- Job: lower half of the clamp that fixes a drone's arm to its hull.
- Datum: the arm's axis where it meets the hull's seat; x outward, y across, z down, in mm.
- Arm: carbon tube, 25 outside, from x = 0. Clamp screws are drawn to only 0.2 N m, so as not to crush it.
- Upper half: begins 0.3 above the axis. Four M3 screws come down through it at x = 19 and 38, y = ±19.
- Hull seat: flat, 40.6 wide, reaching to z = 15.8. Threaded M3 holes behind it at y = ±16, z = 12.
- Load: 40 N upward at x = 299, which pulls the lower edge off the hull with about 250 N a screw.
- Rain; -20 to 45 °C.
- Required each year: 600.

Upward thrust puts this half's hull screws in tension, so flange and barrel are one piece of 6061, milled and anodised. The flange is 4 mm thick and meets the barrel in a 2.6 mm radius. Two ribs, 4.5 mm wide, run the full length along the bottom and tie it to the barrel.

The barrel is 47 mm long and 29 mm across, with a wall of 2 mm. Its bore is 25.04 mm, so a light screw torque closes it evenly on the tube; a 0.4 mm lead-in spares the tube where it leaves the clamp. The saddle stops 0.3 mm short of the axis. With the upper half's 0.3 mm that leaves a 0.6 mm gap, so the screws squeeze the tube before the halves meet.

Lugs 5.2 mm deep carry the four M3 threads, so the clamp needs no nuts. The half bore is milled first, then the outside and the parting face.

The model, in build123d:

```python
"""Root saddle."""

import math
from build123d import *

CLEAR = {2: 2.4, 3: 3.4, 4: 4.5}
PIN_D = 3
CLAMP_D, CLAMP_BORE, CLAMP_GAP, LEAD_IN = 29, 25.04, 0.3, 0.4
LUG_R, LUG_H, LUG_Y = 3.75, 5.5, 19
ROOT_L, ROOT_LUGS, ROOT_PIN, ROOT_BLEND = 47, (19, 38), 28.5, 2.6
ROOT_RIBS, ROOT_RIB_W = 9.5, 4.5
FLANGE_T, FLANGE_W, FLANGE_H, FLANGE_SCREWS = 4, 40, 31, (32, 24)
DOWN = (Align.CENTER, Align.CENTER, Align.MAX)


def sin(degrees):
    return math.sin(math.radians(degrees))


def cos(degrees):
    return math.cos(math.radians(degrees))


def turned(angle, u, v=0):
    return (u * cos(angle) - v * sin(angle), u * sin(angle) + v * cos(angle))


def wall(angle, distance):
    """An upright plane that faces outward at that bearing; its y is the height."""
    return Plane((*turned(angle, distance), 0), x_dir=(*turned(angle, 0, 1), 0), z_dir=(*turned(angle, 1), 0))


def on_wall(angle, distance, x, z):
    return wall(angle, distance).location * Pos(x, z)


def drill(places, d, depth):
    with Locations(*places):
        Cylinder(d / 2, depth, align=DOWN, mode=Mode.SUBTRACT)


def lug_plan(stations):
    with BuildSketch() as lugs:
        with Locations(*[(x, 0) for x in stations]):
            SlotCenterToCenter(2 * LUG_Y, 2 * LUG_R, rotation=90)
    return lugs.sketch


def lug_holes(stations):
    return [(x, s * LUG_Y) for x in stations for s in (-1, 1)]


cap = False

barrel, bore = CLAMP_D / 2, CLAMP_BORE / 2
with BuildPart() as half:
    with BuildSketch() as profile:
        Polygon((0, 0), (ROOT_L, 0), (ROOT_L, barrel), (FLANGE_T, barrel), (FLANGE_T, FLANGE_W), (0, FLANGE_W), align=None)
        fillet([v for v in profile.vertices() if (v.X, v.Y) == (FLANGE_T, barrel)], ROOT_BLEND)
    revolve(axis=Axis.X, revolution_arc=180)
    with GridLocations(0, ROOT_RIBS, 1, 2):
        Box(ROOT_L, ROOT_RIB_W, FLANGE_H / 2, align=(Align.MIN, Align.CENTER, Align.MIN))
    extrude(lug_plan(ROOT_LUGS), amount=LUG_H)
    with Locations((0, 0, CLAMP_GAP)):
        Box(ROOT_L, FLANGE_W, FLANGE_H / 2 - CLAMP_GAP, align=(Align.MIN, Align.CENTER, Align.MIN), mode=Mode.INTERSECT)
    extrude(Pos(0, 0, CLAMP_GAP) * lug_plan(ROOT_LUGS), amount=LUG_H - CLAMP_GAP)
    with BuildSketch():
        Polygon((0, 0), (ROOT_L, 0), (ROOT_L, bore + LEAD_IN), (ROOT_L - LEAD_IN, bore), (0, bore), align=None)
    revolve(axis=Axis.X, revolution_arc=180, mode=Mode.SUBTRACT)
    drill([on_wall(0, FLANGE_T, s * FLANGE_SCREWS[0] / 2, FLANGE_SCREWS[1] / 2) for s in (-1, 1)], CLEAR[3], FLANGE_T)
    drill([(x, y, LUG_H) for x, y in lug_holes(ROOT_LUGS)], CLEAR[3] if cap else 3, LUG_H)
    if cap:
        drill([(ROOT_PIN, 0, barrel + 1)], PIN_D, 5)

result = half.part
```
